- Returns the flux of a relay's coil, carries the coil and is the armature's pivot.
- Coordinates in mm: x up from the base's floor, y across, z to the front.
- Base: two sockets 8.0 wide and 2.0 across, narrowed to 1.76 by crushable ribs; mouths at x 7.2, depth 6.5, centres y ±8.3, back walls z -14.5.
- Core: axis at x 28, y 0; its shoulder seats at z -12.6, its tail is 4.0 across.
- Bobbin: 21 across, round the core, with its back end at z -12.6. The edge there is chamfered, 0.9 along the radius and 0.35 along z, to clear a bend.
- Armature: rocks on a straight edge at x 40.9, z 5.2. It has notches from y 5.75 outward on both sides, which must keep it in place.
- Return spring: along z at x 44.6, pulling 4 N; its lower hook ends at z -8.0. The pull is set after assembly.
- Cover ribs come down to x 37, from y 11.8 outward.
- Flux at pull-in: 13 µWb.
- Yearly need: 500,000.

One L-shaped stamping can do all of this. DC01 steel, 1.9 mm thick, is cheap, bends well and is magnetically soft enough; nickel plating keeps rust off the pivot.

The back leg is 26 mm wide and ends in two tongues, 7.4 mm wide. Their barbs reach 8.4 mm, so they bite 0.2 mm into each side of the sockets. At x 36.6 the leg narrows to 20 mm, which clears the cover's ribs.

The arm bends forward over the coil and ends in the rocking edge. Two horns, 1.25 mm high and starting at y 6, stand in the armature's notches with 0.25 mm of side play.

The spring's anchor is cut out of the arm and bent up, so it costs no extra piece, and it can be bent again to set the pull. A vee in each edge centres the hook. The opening leaves two webs of 6.2 mm, or 23.6 mm² of iron. At 13 µWb they carry 0.55 T, far from saturation.

The model, in build123d:

```python
"""Yoke."""

from build123d import *

TOOTH = 0.2
SEAT_X = 7.2
YOKE_T, YOKE_R, YOKE_Z = 1.9, 1.2, -14.5
YOKE_W, ARM_W, SHOULDER_X = 26, 20, 36.6
TONGUE_Y, TONGUE_W, TONGUE_L, YOKE_TOOTH = 8.3, 7.4, 6, 0.5
HINGE_X, POLE_Z = 40.9, 5.2  # the edge of the yoke on which the armature rocks
BEND_X = HINGE_X - YOKE_T - YOKE_R
HORN_Y, HORN_W, HORN_H = 6, 2.4, 1.25
TAB_W, TAB_X, TAB_GAP = 3.6, 47.4, 2  # spring anchors
TAB_ROOT, SLOT_W, SLOT_Z = -8.6, TAB_W + 2 * TAB_GAP, 1.7  # the opening that the anchor is cut from
COIL_X = 28
CORE_TAIL_D = 4
CORE_HOLE = CORE_TAIL_D + 0.1
BOBBIN_Z = YOKE_Z + YOKE_T
SPRING_X = 44.6


def barb(x, y, out=1, lead=-1, tooth=TOOTH):
    """A sawtooth on the edge at y, with its ramp toward the tip of the tongue, which points along lead."""
    return [(x + lead * 3 * tooth, y, 0), (x, y + out * tooth, 0), (x, y, 0)]


def yoke_barbs(y, out):
    return [point for x in (SEAT_X - 3.4, SEAT_X - 1.2) for point in barb(x, y, out, tooth=YOKE_TOOTH)]


ANCHOR = [(SPRING_X - 1, TAB_W / 2, 0.3), (SPRING_X, TAB_W / 2 - 1, 0.5), (SPRING_X + 1, TAB_W / 2, 0.3),
          (TAB_X, TAB_W / 2, 0.6)]  # the vee centres the hook
TONGUE_X, TONGUE_Y0, TONGUE_Y1 = SEAT_X - TONGUE_L, TONGUE_Y - TONGUE_W / 2, TONGUE_Y + TONGUE_W / 2
YOKE_FOOT = [(SEAT_X, TONGUE_Y0, 0), *yoke_barbs(TONGUE_Y0, -1)[::-1], (TONGUE_X, TONGUE_Y0, 1),
             (TONGUE_X, TONGUE_Y1, 1), *yoke_barbs(TONGUE_Y1, 1), (SEAT_X, TONGUE_Y1, 0),
             (SEAT_X, YOKE_W / 2, 0.4), (SHOULDER_X, YOKE_W / 2, 0.6), (SHOULDER_X, ARM_W / 2, 0.6)]
YOKE_EDGE = [(POLE_Z, ARM_W / 2, 0.6), (POLE_Z, HORN_Y + HORN_W, 0), (POLE_Z + HORN_H, HORN_Y + HORN_W, 0.5),
             (POLE_Z + HORN_H, HORN_Y, 0.5), (POLE_Z, HORN_Y, 0)]
YOKE_SLOT = [(SLOT_Z, SLOT_W / 2, 1), (TAB_ROOT - 0.8, SLOT_W / 2, 0.7), (TAB_ROOT - 0.8, TAB_W / 2, 0.7)]


def whole(half):
    return [*half, *[(x, -y, r) for x, y, r in reversed(half)]]


def outline(half):
    """A symmetric face with rounded corners."""
    with BuildSketch() as face:
        Polygon(*[(x, y) for x, y, _ in reversed(whole(half))], align=None)
        for x, y, r in whole(half):
            if r:
                fillet(face.vertices().sort_by_distance((x, y, 0))[0], r)
    return face.sketch


with BuildPart() as yoke:
    # Back leg, with tongues for the base
    with BuildSketch(Plane.XY.offset(YOKE_Z)):
        add(outline([*YOKE_FOOT, (BEND_X, ARM_W / 2, 0)]))
        with Locations((COIL_X, 0)):
            Circle(CORE_HOLE / 2, mode=Mode.SUBTRACT)
    extrude(amount=YOKE_T)
    revolve(yoke.faces().sort_by(Axis.X)[-1], Axis((BEND_X, 0, BOBBIN_Z + YOKE_R), (0, -1, 0)), 90)
    # Arm over the coil, with horns for the armature
    with BuildSketch(Plane((HINGE_X, 0, 0), x_dir=(0, 0, 1), z_dir=(-1, 0, 0))):
        add(outline([(BOBBIN_Z + YOKE_R, ARM_W / 2, 0), *YOKE_EDGE]))
        add(outline([*YOKE_SLOT, (TAB_ROOT, TAB_W / 2, 0)]), mode=Mode.SUBTRACT)
    extrude(amount=YOKE_T)
    # Anchor of the spring, bent up out of the arm
    root = yoke.faces().sort_by_distance((HINGE_X - YOKE_T / 2, 0, TAB_ROOT + 0.1))[0]
    revolve(root, Axis((HINGE_X + YOKE_R, 0, TAB_ROOT), (0, 1, 0)), 90)
    with BuildSketch(Plane.XY.offset(TAB_ROOT + YOKE_R)):
        add(outline([(HINGE_X + YOKE_R, TAB_W / 2, 0), *ANCHOR]))
    extrude(amount=YOKE_T)

result = yoke.part
```
